- Closes the steering drive of a toy truck and holds its loose pieces in place. 100,000 a year.
- Datum: deck top z 0, middle x 0, steering bar's centre line y 0; y runs to the rear.
- Bar: 6 wide, z 0.1 to 3.5, slides along x. Its end blocks, 8 wide, begin at x ±20.5 and must stop after 8 mm, at 5.1 N.
- Crown wheel: 19.2 across, at y 4.9, from z 0.1 to 8.7, on a 2 mm pin that stands in the deck and ends at z 12.6.
- Motor: lies along y from 21.5 to 46.5, 20.1 wide, flat top at z 15.75; leads leave at the rear.
- Deck screws, 2.6 mm, at x ±23, y 20 and 41; 2.4 mm pegs at x ±23, y 30.5.
- Room: y from -7.4 to 46.1, where the top cover begins; z up to 27.

One ABS moulding does four jobs here. Its box is 25 mm wide, so the bar's end blocks meet its sides at x ±12.5 after exactly 8 mm, and no separate stops are needed. Openings in those sides guide the bar, with 0.15 mm above it.

From the roof a 5 mm boss comes down to z 8.9. It takes the free end of the pin, so the pin is held at both ends, and keeps the crown wheel down with 0.3 mm of play: 0.2 above it and 0.1 under it. A funnel in its mouth finds the pin as the lid is lowered. Two low ribs rest on the motor's flat top.

The wall is 1.5 mm, which leaves 22 mm inside for the 20.1 mm motor. The rear is open for the leads. A flange 1.8 thick takes the screws; a hole on one peg and a slot on the other locate it without jamming.

The part in CadQuery (millimetres):

```python
"""Steering lid, in the truck's coordinates: the brief's datum lies at x 0, y -65, z 43.8."""

import math
import cadquery as cq

SIDES = (1, -1)
AXLE_Y = 95  # half the wheelbase
DRAFT = 1
WALL = 1.8
BOSS = 5.4
CLEAR = 2.9
PIN = 2
LEAD_IN = 0.4
CORNER_R, ROOT_R = 0.8, 0.5  # inside corners between walls, half a wall; roots of ribs, bosses and ears
GAP = 0.2  # from the crown wheel up to the boss
PEG = 2.4
DECK_Z = 42
DECK_SCREWS, DECK_PEG = [(23, -45), (23, -24)], (23, -34.5)  # two pegs locate deck and lid
BAR_X, BAR_Y, BAR_W, BAR_T, BAR_TRAVEL = 24.5, -65, 6, 3.4, 8
BAR_Z = DECK_Z + WALL + 0.1
POST_BASE = 8
RACK_PINION = (0.5, 9, 0, 0.3, 3.7)
CROWN_Y = BAR_Y + BAR_W / 2 + RACK_PINION[0] * (RACK_PINION[1] / 2 + RACK_PINION[3] - 1)
STEER_Z = 52
MOTOR_130 = dict(d=20.1, flats=15.1, body=25, cap=5, tabs=3, shaft=2, reach=9, boss=6.1, boss_h=1.6)
STEER_Y = -43.5  # the motor's front
LID_X, LID_Y = BAR_X - POST_BASE / 2 - BAR_TRAVEL, (-72, -16)

STEER_BACK = STEER_Y + MOTOR_130["body"]
STEER_TOP = STEER_Z + MOTOR_130["flats"] / 2
CROWN_TOP = STEER_Z + 0.5
LID_TOP, LID_WALL = STEER_TOP + 0.6, 1.5

base, top = DECK_Z + WALL, LID_TOP


def lid_end():
    """What lies ahead of the lid's open end, which leans 4 degrees."""
    y = STEER_BACK - 0.6
    return (
        cq.Workplane("YZ")
        .polyline([(-AXLE_Y, base), (y, base), (y - 20 * math.tan(math.radians(4)), base + 20), (-AXLE_Y, base + 20)])
        .close()
        .extrude(20, both=True)
    )


def lid_hull(depth):
    """The lid, or the room under it."""
    y0, y1 = LID_Y[0] + depth, STEER_BACK + 5
    return (
        cq.Workplane("XY", origin=(0, (y0 + y1) / 2, base))
        .rect(2 * (LID_X - depth), y1 - y0)
        .extrude(LID_TOP + LID_WALL - depth - base, taper=DRAFT)
        .edges("not <Z")
        .fillet(CORNER_R + LID_WALL - depth)
    )


def bar_guides():
    """The guides of the steering bar in the lid's sides, which lean 3 degrees."""
    half = BAR_W / 2
    return (
        cq.Workplane("YZ")
        .polyline([(BAR_Y - half - 0.35, base), (BAR_Y + half + 0.35, base), (BAR_Y + half + 0.15, BAR_Z + BAR_T + 0.15),
                   (BAR_Y - half - 0.15, BAR_Z + BAR_T + 0.15)])
        .close()
        .extrude(LID_X + 1, both=True)
    )


# the hull and its flange
(screw_x, y0), (_, y1) = DECK_SCREWS
flange = (
    cq.Workplane("XY", origin=(0, (y0 + y1) / 2, base))
    .box(2 * screw_x + 7, y1 - y0 + 7, WALL, centered=(True, True, False))
    .edges("|Z")
    .fillet(2)
)
lid = (
    lid_hull(0)
    .intersect(lid_end())
    .union(flange)
    .edges(cq.selectors.BoxSelector(
        (-LID_X - 0.1, y0 - 3.6, base - 0.1), (LID_X + 0.1, y1 + 3.6, base + WALL + 0.1), boundingbox=True))
    .fillet(CORNER_R)
    .cut(lid_hull(LID_WALL))
    .cut(bar_guides())
)

# the ribs over the motor and the boss over the crown wheel
ribs = (
    cq.Workplane("XY", origin=(0, 0, STEER_TOP))
    .pushPoints([(0, STEER_Y + 4), (0, STEER_BACK - 8)])
    .rect(12, 1.2)
    .extrude(top - STEER_TOP)
)
boss_d, boss_h = BOSS - 0.4, top - CROWN_TOP - GAP
boss = cq.Solid.makeCone(
    boss_d / 2, boss_d / 2 - boss_h * math.tan(math.radians(DRAFT)), boss_h,
    cq.Vector(0, CROWN_Y, top), cq.Vector(0, 0, -1))
lid = (
    lid.union(ribs)
    .union(cq.Workplane(obj=boss))
    .edges(cq.selectors.BoxSelector(
        (-6.1, CROWN_Y - boss_d / 2 - 0.1, top - 0.05), (6.1, STEER_BACK - 7.3, top + 0.05), boundingbox=True))
    .fillet(ROOT_R)
)

# the pin's hole and its lead-in
pin_hole = cq.Workplane("XY", origin=(0, CROWN_Y, CROWN_TOP)).circle((PIN + 0.1) / 2).extrude(top - CROWN_TOP)
funnel_d = PIN + 0.5
funnel = cq.Solid.makeCone(
    funnel_d / 2 + LEAD_IN, funnel_d / 2 - 0.1, LEAD_IN + 0.1,
    cq.Vector(0, CROWN_Y, CROWN_TOP + GAP), cq.Vector(0, 0, 1))

# a hole and a slot for the two pegs, and the screw holes
peg_x, peg_y = DECK_PEG
deck = cq.Workplane("XY", origin=(0, 0, base))
peg_hole = deck.center(peg_x, peg_y).circle((PEG + 0.1) / 2).extrude(WALL)
peg_slot = deck.center(-peg_x, peg_y).slot2D(0.6 + PEG + 0.1, PEG + 0.1).extrude(WALL)
screw_holes = deck.pushPoints([(s * x, y) for x, y in DECK_SCREWS for s in SIDES]).circle(CLEAR / 2).extrude(WALL)

result = (
    lid.cut(pin_hole)
    .cut(cq.Workplane(obj=funnel))
    .cut(peg_hole)
    .cut(peg_slot)
    .cut(screw_holes)
)
```
